- Where it sits: on the open top of a hollow column that carries a robot's screen. Drinks spilled nearby must not run down inside to the electronics.
- Column mouth: 108 × 24 mm, flat at the back with R3 corners, R18 corners in front. Datum: the middle of the flat back.
- Above: the rim of the screen's housing, level, 1.4 mm over the mouth. A lift-off hatch in the housing's back, with a gap of 0.5 mm all round, starts 4.6 mm above this rim, so a splash can get in over the seal.
- Through it: two metal legs, each 16 × 12.7 mm, centred at x = ±24 and 10.25 mm forward of the back. Between them run two leads of 4.5 mm and two of 2.4 mm, side by side across 15.4 mm, 15 mm forward of the back. They are threaded through with their plugs on.
- Still joint, indoors. 800 a year.

The gap is 1.4 mm and both its faces are coated or moulded, so neither is perfectly flat. A soft sheet takes that up. Closed-cell foam soaks up no liquid, and 2 mm of it is squeezed by 30 %.

The outline follows the column's, so nothing shows beyond the joint. The leg holes are 15.6 × 12.3 mm, 0.4 mm under the legs each way, so the foam grips them on all sides.

The leads pass through one slot, 17 × 4.6 mm, just wide enough for the row. The plugs are larger, but foam stretches over them and springs back. A rigid gasket would have to be split. Nearly 8 mm of foam remains between the slot and each leg hole, so it can stretch without tearing through.

The slot alone does not keep a spill out. It leaves 1.1 mm open in front of and behind each thin lead, and about 33 mm² in all, where a splash that came in by the hatch runs down into the column. So once the leads are through, and before the housing goes on, the slot is filled round them with neutral silicone that laps 3 mm onto the foam. A lead that is changed later has to be cut free and sealed again.

The foam itself is flat, so a steel-rule die cuts it in one stroke.

The model, in FreeCAD:

```python
"""Neck seal."""

import math

import FreeCAD as App
import Part
from FreeCAD import Vector

SIDES = (-1, 1)
COLUMN_Y, COLUMN_W, COLUMN_T, COLUMN_EDGE, COLUMN_ROUND = 209, 108, 24, 3, 18
NECK_SEAL_T, NECK_SEAL_GRIP, LEAD_SLOT, LEAD_Y = 2, 0.2, (17, 4.6), 224  # drawn free, the housing squeezes it by 30 %; it grips the legs, and silicone fills the slot round the leads
MAST_T = 12.7
MAST_FRONT = 225.6
MAST_W = 64
MAST_GAP = (32, 123)
MAST_BACK = MAST_FRONT - MAST_T


def d_section(width, depth, back_r, front_r):
    """The section of columns and neck: flat at y = 0, rounded towards +y."""
    x = width / 2
    b = back_r * (1 - math.sqrt(0.5))
    f = front_r * (1 - math.sqrt(0.5))
    edges = [
        Part.LineSegment(Vector(-x + back_r, 0, 0), Vector(x - back_r, 0, 0)),
        Part.Arc(Vector(x - back_r, 0, 0), Vector(x - b, b, 0), Vector(x, back_r, 0)),
        Part.LineSegment(Vector(x, back_r, 0), Vector(x, depth - front_r, 0)),
        Part.Arc(Vector(x, depth - front_r, 0), Vector(x - f, depth - f, 0), Vector(x - front_r, depth, 0)),
        Part.LineSegment(Vector(x - front_r, depth, 0), Vector(-x + front_r, depth, 0)),
        Part.Arc(Vector(-x + front_r, depth, 0), Vector(-x + f, depth - f, 0), Vector(-x, depth - front_r, 0)),
        Part.LineSegment(Vector(-x, depth - front_r, 0), Vector(-x, back_r, 0)),
        Part.Arc(Vector(-x, back_r, 0), Vector(-x + b, b, 0), Vector(-x + back_r, 0, 0)),
    ]
    return Part.Face(Part.Wire([e.toShape() for e in edges]))


def column_outline(out):
    section = d_section(COLUMN_W + 2 * out, COLUMN_T + 2 * out, COLUMN_EDGE + out, COLUMN_ROUND + out)
    return section.translated(Vector(0, -out, 0))


def slot(length, width):
    r = width / 2
    x = length / 2 - r
    edges = [
        Part.LineSegment(Vector(-x, -r, 0), Vector(x, -r, 0)),
        Part.Arc(Vector(x, -r, 0), Vector(x + r, 0, 0), Vector(x, r, 0)),
        Part.LineSegment(Vector(x, r, 0), Vector(-x, r, 0)),
        Part.Arc(Vector(-x, r, 0), Vector(-x - r, 0, 0), Vector(-x, -r, 0)),
    ]
    return Part.Face(Part.Wire([e.toShape() for e in edges]))


LEG_HOLES = [(s * (MAST_W + MAST_GAP[0]) / 4, MAST_BACK + MAST_T / 2 - COLUMN_Y) for s in SIDES]
LEG_HOLE = ((MAST_W - MAST_GAP[0]) / 2 - 2 * NECK_SEAL_GRIP, MAST_T - 2 * NECK_SEAL_GRIP)

seal = column_outline(0).extrude(Vector(0, 0, NECK_SEAL_T))
for x, y in LEG_HOLES:
    corner = Vector(x - LEG_HOLE[0] / 2, y - LEG_HOLE[1] / 2, -1)
    seal = seal.cut(Part.makeBox(LEG_HOLE[0], LEG_HOLE[1], NECK_SEAL_T + 2, corner))
lead_slot = slot(*LEAD_SLOT).translated(Vector(0, LEAD_Y - COLUMN_Y, -1))  # it stretches over the plugs
seal = seal.cut(lead_slot.extrude(Vector(0, 0, NECK_SEAL_T + 2)))

result = seal
Part.show(result)
```
